The crank that tips a robot's tray has to be put on its shaft from the side, because the shaft already runs between two fixed walls. This part closes the crank's hub round the shaft. From the shaft's axis: the shaft is 10 mm in diameter, the crank's flat joint face stands 0.5 mm beyond the axis, and two M4 threads enter that face 9 mm to either side, at the middle of the crank's 15 mm thickness. A key in the crank takes the torque, but the link can pull the crank off the shaft with 370 N, and presses it back on later in each stroke. On this side of the shaft everything, screw heads included, must stay within 21 mm of the axis. Yearly need: 4,000.

The cap is a small clamp that must never go slack under a reversing 370 N. I cut it from 15 mm S355 plate to match the crank's thickness, then bore the shaft's seat and drill the screw holes in a jig. The laser alone would not leave a seat round enough to grip.

Its joint face stops 0.5 mm short of the axis. With the crank's own 0.5 mm this leaves a 1 mm gap, so the screws press on the shaft and not on the joint.

Behind the shaft 5 mm of steel remain. As a beam between screws 18 mm apart, it sees 370 × 18 / 4 over 15 × 5² / 6, or 27 MPa. Tightening the screws loads it much more, which is why it is steel. Even so, the 3 N·m usual for M4 screws of class 8.8 is too much: at about 4 kN each, the same sum gives 8,000 × 18 / 4 over 62.5, or 576 MPa, and S355 yields at 355. Tighten them to 1.5 N·m on top of the torque that their locking patch takes to turn before the heads seat. That gives about 1.9 kN each and 274 MPa, and the two together still press with ten times the link's 370 N. The cap is 27 mm wide, enough to seat the 7 mm screw heads fully. With 4 mm high heads, the furthest point turns at 19 mm from the axis.

CAD program (CadQuery, mm):

```python
"""Crank cap."""

import cadquery as cq

SIDES = (1, -1)  # the two sides of the shaft; x points from the cap to the crank
SHAFT_D = 10
CRANK_T = 15
CLAMP_W = 27
CLAMP_PITCH = 18
CLAMP_GAP = 1
CAP_H = 10
CLAMP_SCREWS = [(s * CLAMP_PITCH / 2, CRANK_T / 2) for s in SIDES]

cap = (
    cq.Workplane("XY", origin=(-CAP_H, 0, 0))
    .box(CAP_H - CLAMP_GAP / 2, CLAMP_W, CRANK_T, centered=(False, True, False))
    .edges("|Z and <X")
    .fillet(1)
    .cut(cq.Workplane("XY").circle(SHAFT_D / 2).extrude(CRANK_T))
    .copyWorkplane(cq.Workplane("YZ"))
    .pushPoints(CLAMP_SCREWS)
    .hole(4.5)
)

result = cap
```
